- Holds a status lamp behind the front panel of a mains power supply, so that its dome shows through.
- Panel: steel, 1 mm thick. It has a 3.4 mm hole for the lamp and, 9.3 mm straight below, a hole countersunk at 90 degrees to 5.6 mm for a 3 mm screw from outside.
- Lamp: 3 mm LED, 5.16 mm long over its body, with a 3.8 mm flange 1 mm thick at the back and two leads behind.
- The dome may stand out of the panel by 1 mm at most.
- A moving spring passes 3.5 mm to the right of the line through both holes.
- Mains wiring runs close by, so the part must not feed a fire.
- 30,000 a year.

I mould it in flame-retardant PC-ABS: a small rounded plate that spans both holes, with a boss for the screw.

The plate's thickness sets the dome. In front of its flange the LED has 4.16 mm; 2.7 mm of plate and 1 mm of panel leave 0.46 mm showing. The LED sits in a 3.1 mm hole and is glued.

A countersunk 3 mm head is about 1.3 mm deep, more than the panel. The screw hole therefore starts with a small countersink of its own, or the head's cone would hold the holder off the panel. Behind it a 2.4 mm hole runs through a 6 mm boss, 7.7 mm deep with the plate, where an 8 mm screw forms its own thread. One screw is enough, because the LED in the panel stops the holder from turning.

The plate is 6.6 mm wide, which keeps it 0.2 mm off the spring. The mould parts at the middle of the plate, with 1 degree of draft both ways.

The model, in CadQuery:

```python
"""LED holder.

The origin is the middle of the screw hole, on the face that lies against the panel.
y points up to the lamp, z forward through the panel.
"""

import math

import cadquery as cq

T = 1
LED_Z = 18
HOLDER_Z = 8.7
LED_SEAT = 2.7

rise = LED_Z - HOLDER_Z
mid = LED_SEAT / 2

holder = (
    cq.Workplane("XY", origin=(0, rise / 2, -mid))
    .slot2D(rise + 6.6, 6.6, 90)
    .extrude(mid, both=True, taper=1)
)

# The boss is rooted inside the plate and has a radius of 3 where it leaves the plate's back
boss = (
    cq.Workplane("XY", origin=(0, 0, -mid))
    .circle(3 + mid * math.tan(math.radians(1)))
    .extrude(-(mid + 5), taper=1)
)

result = (
    holder.union(boss)
    .copyWorkplane(cq.Workplane("XY"))
    .pushPoints([(0, 0)])
    .cskHole(2 * 1.2, 2 * 1.9, 90, depth=8)
    .pushPoints([(0, rise)])
    .circle(3.1 / 2)
    .cutThruAll()
)
```
